A stepper motor 56 mm square lies inside a hollow beam and is put in and serviced through a 60 x 60 mm opening in the beam's rear wall. This piece closes that opening and lets the motor's heat out. Around the opening, M3 threads sit at the corners of a 68 mm square in a wall 3 mm thick. From the opening's centre the wall extends 50 mm up and down and 47 mm to the nearer end. The motor's back lies 14 mm inside the wall's outer face, and there is free air behind the beam. No load acts on it beyond a hand leaning on the beam; fingers must stay out. One per machine, 200 a year.

Nothing here needs a third dimension, so the hatch is a flat 1.5 mm sheet of 5052-H32, shaped by one laser cut.

At 80 x 80 mm it overlaps the opening by 10 mm on every side and stays inside the 94 mm that the wall allows lengthwise. Four 3.4 mm holes on the 68 mm square leave 6 mm from hole centre to edge.

Five slots, each 44 x 3.5 mm at a pitch of 8 mm, give about 757 mm² of open area straight behind the motor. They are too narrow for a finger, and 4.5 mm of metal stays between them, so the sheet keeps its stiffness. Corners have a 4 mm radius. Laser-cut edges are sharp, so they must be tumbled or deburred before anyone handles the hatch.

The model, in CadQuery:

```python
"""Motor hatch."""

import cadquery as cq

CLEAR = {2.5: 2.9, 3: 3.4, 4: 4.5, 5: 5.5, 6: 6.6}
SHEET = 1.5
HATCH_PITCH = 68

result = (
    cq.Workplane("XY")
    .rect(80, 80)
    .extrude(-SHEET)
    .edges("|Z")
    .fillet(4)
    .faces(">Z")
    .workplane(origin=(0, 0, 0))
    .rarray(1, 8, 1, 5)
    .slot2D(44, 3.5)
    .cutThruAll()
    .faces(">Z")
    .workplane(origin=(0, 0, 0))
    .rarray(HATCH_PITCH, HATCH_PITCH, 2, 2)
    .hole(CLEAR[3])
)
```
